The inner arm of a sack manipulator is a horizontal tube that ends in an upright elbow barrel. A sloping brace props it from below. This part joins the brace to the barrel, along the arm's underside.

Sizes are from the barrel's axis, at the height of the arm's underside:
- Barrel: 85 mm across, reaching 55 mm below the datum.
- Arm tube: 50 mm wide, 100 mm high and 5 mm thick, its flat underside above the part.
- Brace: a 50 x 50 mm tube that rises toward the barrel at 16°. Its axis meets this part's axis 340 mm from the datum, 25 mm below the arm.
- Load: up to 14 kN of thrust from the brace, repeated with every sack.
- Bending: up to 3 kN m at the barrel, from all that hangs beyond the elbow; arm tube and part take it together.
- All joints are permanent.

We build 300 arms a year, one part in each. They work indoors in dust.

The brace pushes with 14 kN, and the part must pass that on to arm and barrel without a step. I continue the brace's own section, a square tube 50 x 50 x 4 in S355. With roughly 700 mm² it sees about 20 MPa from the thrust, and its flat top lies along the arm for the welds. Welded together, arm and tube have a section modulus of about 60 cm³ at the tube's underside, so the elbow's 3 kN m puts about 50 MPa there. Even the sum, 70 MPa, is only a fifth of S355's yield. But the load comes back with every sack, and then the welds count, not the yield. Fillet welds at a tube's end stand a swing of about 36 MPa two million times, but one of 70 MPa only some 270 000 times. How many sacks an arm must lift at full reach is still open. Until that is settled, the welds at brace and barrel must be checked for cracks every 50 000 sacks, and at least once a year.

At the brace the tube is sawn at 8°, half of the 16° between the two. Both tubes then show the same cut face, and their walls meet all round.

At the barrel the end is sawn square, 37 mm from the axis, and a hole cutter copes it to 85 mm. The cope is 5.5 mm deep in the middle, and the gap left at the tube's sides is under 3 mm, which the weld fills.

The tube reaches 50 mm down the barrel, so the barrel is held almost to its lower end and not by the arm alone.

The model, in build123d:

```python
"""Under rail.

Its origin is where its axis meets the brace's, 340 mm from the barrel's axis and 25 mm below the arm; x points to the barrel, z up.
ARM_L, ARM_TO and KNEE_X count from the axis that the arm swings about.
"""

import math
from collections import namedtuple
from build123d import *

def sin(degrees):
    return math.sin(math.radians(degrees))


def cos(degrees):
    return math.cos(math.radians(degrees))


ARM_L = 1500
Section = namedtuple("Section", "w h wall")
TUBE = Section(50, 50, 4)
CORNER = 1.5  # a hollow section's outer radius, in walls
ARM_TO = ARM_L - 37  # the sawn end, before it is coped
KNEE_X, BRACE_SLOPE = 1160, 16
BARREL_D = 85


def box_section(tube):
    with BuildSketch(Plane.YZ, mode=Mode.PRIVATE) as section:
        RectangleRounded(tube.w, tube.h, CORNER * tube.wall)
        RectangleRounded(tube.w - 2 * tube.wall, tube.h - 2 * tube.wall, (CORNER - 1) * tube.wall, mode=Mode.SUBTRACT)
    return section.sketch


def mitred_tube(length, start, end):
    """Between two saw cuts that lean by start and end, top toward +x."""
    with BuildPart() as tube:
        extrude(box_section(TUBE), length + TUBE.h, both=True)
        split(bisect_by=Plane((0, 0, 0), z_dir=(cos(start), 0, -sin(start))))
        split(bisect_by=Plane((length, 0, 0), z_dir=(-cos(end), 0, sin(end))))
    return tube.part


with BuildPart() as rail:
    add(mitred_tube(ARM_TO - KNEE_X, -BRACE_SLOPE / 2, 0))
    with Locations((ARM_L - KNEE_X, 0, 0)):
        Hole(BARREL_D / 2)  # cope

result = rail.part
```
